Design the sliding grip of an SC/APC plug. The user pushes it to plug in and pulls it to release, with up to 30 N. All positions are in mm forward of its rear face.

The adapter wants a section of 7.19 to 7.39 by 8.79 to 8.99, ending at 23.9, with a key 1.6 to 1.8 wide and 0.8 to 1.0 high on one broad side. Its two claws sit behind the frame's ridges at 18.4, on the narrow sides. Their hooks reach in through windows 4.1 wide; shoulders beside the hooks, wider than the windows but within 5.6 overall, stay outside for the housing to lift. Pulling back must lift them 0.55.

Inside runs the frame: 5.4 x 6.8 at 13.6, growing 0.5 degrees a side rearward, and 5.4 x 6.0 ahead of that. On its narrow sides stand pads and ridges, 3.9 wide: the pads reach 3.4 off axis from 13.6 to 15.6 and then fall away, the ridges 3.35 from 18.4 to 19.4. The housing must clear both over its whole travel. Frame lugs 2.54 wide, reaching 3.85 off axis, have their rear faces at 13.6 and keep the housing on and in line. A collar stops it after 2.3 of rearward travel. Opposite the key, 0.8 thick blades pass through at 1.0 to 7.2.

Quantity: 2,000,000 a year.

The housing snaps over the frame's lugs and then slides on it, which suits acetal: springy and slippery. It is moulded 7.3 x 8.9 mm outside, with two cores that meet in the bore and side slides for the windows.

The bore leaves at least 0.1 mm a side round the rear of the frame and is drafted like it. Notches 2.6 mm wide fit the lugs with 0.03 mm a side, so the key can turn only 0.45 degrees.

Beside each claw window are ramps at 20 degrees. Over the 2.3 mm stroke they rise 2.3 x tan 20 = 0.84 mm, enough for the 0.55 mm lift with some lost motion. The bridges ahead of the windows are chamfered, so that the lifted claws slide off over them.

When plugging, 30 N bears on the two lugs at about 19 MPa. Seven shallow grooves a side give the fingers a hold. The key is 1.7 x 0.9 mm, and a 1.2 x 6.6 mm slot opposite lets the blades through.

The part in FreeCAD (millimetres):

```python
"""Housing."""

import FreeCAD as App
import Part
from FreeCAD import Vector
from math import radians, tan

DRAFT = 0.5
PLAY = 0.1
EDGE = 0.15
MARK = 0.1
PLUG_X, PLUG_Y = 7.3, 8.9
FRONT_AHEAD = 5.5
CLAW_W = 4.1
RAMP_W = 5.6
RAMP_ANGLE = 20
BEVEL_ANGLE = 25
KEY_W, KEY_H, KEY_L, KEY_Z = 1.7, 0.9, 4.5, 16.5
HOUSING_Z = 28.6
REFERENCE_Z = 47.0
FRONT_Z = REFERENCE_Z + FRONT_AHEAD
HOUSING_L, GRIP_L, BLEND_L, GRIP_R, FRONT_R = FRONT_Z - HOUSING_Z, 12.0, 1.0, 1.4, 0.7
NOTCH_Z, NOTCH_W, WINDOW_Z, RAMP_Z, RAMP_H = 13.6, 2.6, 16.0, 20.9, 1.0
BRIDGE_Z, BRIDGE_Y, BRIDGE_LEAD, BEVEL_L = 21.8, 7.6, 0.6, 1.4
GROOVES, GROOVE_PITCH, GROOVE_Z, GROOVE_R, GROOVE_DEPTH = 7, 1.05, 7.35, 0.35, 0.25
SCOOP_R, SCOOP_Z = 1.5, 11.4
DOT_D, DOT_PITCH, DOT_Z, LABEL, LABEL_Z = 1.4, 4.9, 21.3, (4.8, 2.5), 16.4
SLOT_W, SLOT_L, SLOT_Z = 1.2, 6.6, 4.1  # for the wedges
NECK_X = 5.4
NECK_Y = 6.8
NECK_R = 0.7
NOSE_Y = 6.0
NOSE_R = 1.6


def span(middle, length):
    return middle - length / 2, middle + length / 2


def block(x, y, z):
    """A box between (from, to) on each axis; one number is a centred width."""
    spans = [v if isinstance(v, tuple) else span(0, v) for v in (x, y, z)]
    corner = Vector(*(a for a, b in spans))
    return Part.makeBox(*(b - a for a, b in spans), corner)


def rounded(x, y, r, z=0):
    """A rectangle with rounded corners."""
    u, v = x / 2 - r, y / 2 - r
    corners = [(u, v, 0), (-u, v, 90), (-u, -v, 180), (u, -v, 270)]
    arcs = [Part.makeCircle(r, Vector(cx, cy, z), Vector(0, 0, 1), a, a + 90) for cx, cy, a in corners]
    edges = []
    for arc, following in zip(arcs, arcs[1:] + arcs[:1]):
        edges += [arc, Part.makeLine(arc.Vertexes[-1].Point, following.Vertexes[0].Point)]
    return Part.Wire(edges)


def lofted(*sections):
    """A ruled loft through rounded rectangles, each given as (z, x, y, r)."""
    return Part.makeLoft([rounded(x, y, r, z) for z, x, y, r in sections], True, True)


def drafted(x, y, r, z_small, z_large):
    """A rounded bar that is x by y at z_small and widens by the draft toward z_large."""
    wider = abs(z_large - z_small) * tan(radians(DRAFT))
    return lofted((z_small, x, y, r), (z_large, x + 2 * wider, y + 2 * wider, r + wider))


def both_sides(points, width):
    """A (y, z) profile extruded to a centred width, together with its mirror image at -y."""
    outline = Part.makePolygon([Vector(-width / 2, y, z) for y, z in points + points[:1]])
    solid = Part.Face(outline).extrude(Vector(width, 0, 0))
    return solid.fuse(solid.mirror(Vector(0, 0, 0), Vector(0, 1, 0)))


def crossbar(r, y, z):
    """A round bar along x, longer than the housing is wide."""
    return Part.makeCylinder(r, 2 * PLUG_X, Vector(-PLUG_X, y, z), Vector(1, 0, 0))


def plate(outline, x, z, thickness):
    """A flat outline stood up across x, its width along y, and extruded toward -x."""
    face = Part.Face(outline)
    face.Placement = App.Placement(Vector(x, 0, z), App.Rotation(Vector(1, 1, 1), 120))
    return face.extrude(Vector(-thickness, 0, 0))


def housing_bores():
    rear = drafted(NECK_X + 2 * PLAY, NECK_Y + 2 * PLAY, NECK_R + PLAY, WINDOW_Z, 0)
    front = drafted(NECK_X + 2 * PLAY, NOSE_Y + PLAY, NOSE_R + PLAY, WINDOW_Z, HOUSING_L)
    return rear, front


side = PLUG_Y / 2
bevel = BEVEL_L * tan(radians(BEVEL_ANGLE))
housing = lofted(
    (0, PLUG_X, PLUG_Y, GRIP_R),
    (GRIP_L, PLUG_X, PLUG_Y, GRIP_R),
    (GRIP_L + BLEND_L, PLUG_X, PLUG_Y, FRONT_R),
    (HOUSING_L - BEVEL_L, PLUG_X, PLUG_Y, FRONT_R),
    (HOUSING_L, PLUG_X, PLUG_Y - 2 * bevel, FRONT_R),
)
end_edges = [e for e in housing.Edges if min(abs(e.CenterOfMass.z - z) for z in (0, HOUSING_L)) < 1e-5]
housing = housing.makeChamfer(EDGE, end_edges)

# the grip's grooves
groove_y = side + GROOVE_R - GROOVE_DEPTH
grooves = [
    crossbar(GROOVE_R, y, GROOVE_Z + (i - (GROOVES - 1) / 2) * GROOVE_PITCH)
    for y in (-groove_y, groove_y)
    for i in range(GROOVES)
]
scoop_y = side + SCOOP_R - MARK
scoops = [crossbar(SCOOP_R, y, SCOOP_Z) for y in (-scoop_y, scoop_y)]
housing = housing.cut(grooves).cut(scoops)

# ramps that lift the adapter's claws
foot = RAMP_Z - RAMP_H / tan(radians(RAMP_ANGLE))
ramps = both_sides(
    [(side - RAMP_H, WINDOW_Z), (side, WINDOW_Z), (side, RAMP_Z), (side - RAMP_H, foot)],
    RAMP_W,
)
housing = (
    housing.cut(ramps)
    .cut(block(CLAW_W, PLUG_Y, (WINDOW_Z, BRIDGE_Z)))
    .cut(block(NOTCH_W, PLUG_Y, (NOTCH_Z, WINDOW_Z)))
)

# bridges, chamfered so that the lifted claws slide off over them
y = BRIDGE_Y / 2
bridges = both_sides(
    [
        (y - BRIDGE_LEAD / 2, BRIDGE_Z),
        (side, BRIDGE_Z),
        (side, HOUSING_L),
        (y, HOUSING_L),
        (y, BRIDGE_Z + BRIDGE_LEAD),
    ],
    CLAW_W,
)
housing = housing.cut(bridges)

# round marks and label field
dots = [
    Part.makeCylinder(DOT_D / 2, MARK, Vector(PLUG_X / 2 - MARK, y, DOT_Z), Vector(1, 0, 0))
    for y in (-DOT_PITCH / 2, DOT_PITCH / 2)
]
label = plate(rounded(*LABEL, 0.4), PLUG_X / 2, LABEL_Z, MARK)
housing = housing.cut(dots).cut(label)

# key
key = plate(rounded(KEY_W, KEY_L, 0.6), -PLUG_X / 2, KEY_Z, KEY_H)
housing = housing.fuse(key)

housing = housing.cut(block((0, PLUG_X), SLOT_W, span(SLOT_Z, SLOT_L)))  # wedge slot
for bore in housing_bores():
    housing = housing.cut(bore)

result = housing.removeSplitter()
Part.show(result)
```
